Behind the front block of an air slide sits a second block, which holds the rear bearings of its two guide rods.

Datum: the cylinder's axis, at the face where the blocks meet.
- Front block: 75 mm wide and reaching 42 mm below the axis, with M6 threads 25 mm to each side and 18 mm below it.
- Rods: 10 mm, 25 mm to each side of the axis. Each runs in a ball bush of 17 x 26 mm, whose centre lies 31 mm behind the joint.
- A 16.96 mm spacer sleeve on each rod enters this block by 17.8 mm and must line it up.
- The cylinder's 20 mm end cap lies on the axis. A flow valve with an 11 mm body stands on top of it, 6 mm behind the joint, and its tube leaves rearward.
- Load: 125 N across each bush.
- 200 a year; keep it light.

Bush and spacer share one line, so each rod gets a single bore of 16.99 mm, cut 44 mm deep from the joint face. A 2 mm shoulder at the back stops the bush, and the spacer finds its place in the same bore. The joint face is milled in the same set-up. Material is 6061 flat bar.

The block is 46 mm long, 75 wide and 60 high. A 24 mm notch, open at the top, clears the cylinder's cap by 2 mm a side and lets the flow valve stand up and its tube pass. It leaves 4.5 mm of wall to the bush seats.

Two M6 screws enter from the back in 11 mm sinks, which leave 20 mm of grip. A 50 degree bevel under the tail takes off about 60 g.

CAD program (FreeCAD, mm):

```python
"""Guide block. Origin on the cylinder's axis, in the face that meets the clamp block."""

import math
import FreeCAD as App
import Part
from FreeCAD import Vector

CLEARANCE = {3: 3.4, 4: 4.5, 5: 5.5, 6: 6.6}
LEAD = 0.5
BLOCK_W = 75
CLAMP_H = 84
GUIDE_L, GUIDE_TOP, NOTCH_W = 46, 18, 24
BEVEL_L, BEVEL_ANGLE = 22, 50
GUIDE_SCREW_Z = -18
GUIDE_SINK_D = 11
GUIDE_GRIP = 20
ROD_PITCH = 50
BUSH_SEAT = 16.99
SHOULDER_BORE = 14
SHOULDER_T = 2  # each bush is pressed from the seam up to this shoulder
BEVEL_H = BEVEL_L * math.tan(math.radians(BEVEL_ANGLE))
ROD_YS = [-ROD_PITCH / 2, ROD_PITCH / 2]
TO_PAD = Vector(-1, 0, 0)
TO_TAIL = Vector(1, 0, 0)


def hole(part, point, facing, d, depth, lead=0):
    """Cut a hole at the point, into a face that looks the way of facing."""
    part = part.cut(Part.makeCylinder(d / 2, depth, point, -facing))
    if lead:
        part = countersink(part, point, facing, d, d + 2 * lead)
    return part


def countersink(part, point, facing, d, mouth):
    return part.cut(Part.makeCone(mouth / 2, d / 2, (mouth - d) / 2, point, -facing))


low = -CLAMP_H / 2
profile = [(0, low), (GUIDE_L - BEVEL_L, low), (GUIDE_L, low + BEVEL_H), (GUIDE_L, GUIDE_TOP), (0, GUIDE_TOP), (0, low)]
outline = Part.makePolygon([Vector(x, -BLOCK_W / 2, z) for x, z in profile])
block = Part.Face(outline).extrude(Vector(0, BLOCK_W, 0))

r = NOTCH_W / 2
top = 2 * GUIDE_TOP
notch = Part.Wire([
    Part.Arc(Vector(0, -r, 0), Vector(0, 0, -r), Vector(0, r, 0)).toShape(),
    Part.LineSegment(Vector(0, r, 0), Vector(0, r, top)).toShape(),
    Part.LineSegment(Vector(0, r, top), Vector(0, -r, top)).toShape(),
    Part.LineSegment(Vector(0, -r, top), Vector(0, -r, 0)).toShape(),
])
block = block.cut(Part.Face(notch).extrude(Vector(GUIDE_L, 0, 0)))

for y in ROD_YS:
    block = hole(block, Vector(0, y, 0), TO_PAD, BUSH_SEAT, GUIDE_L - SHOULDER_T, LEAD)
    block = hole(block, Vector(GUIDE_L, y, 0), TO_TAIL, SHOULDER_BORE, GUIDE_L, LEAD)
    screw = Vector(GUIDE_L, y, GUIDE_SCREW_Z)
    block = hole(block, screw, TO_TAIL, GUIDE_SINK_D, GUIDE_L - GUIDE_GRIP)
    block = hole(block, screw, TO_TAIL, CLEARANCE[6], GUIDE_L)

result = block.removeSplitter()
Part.show(result)
```
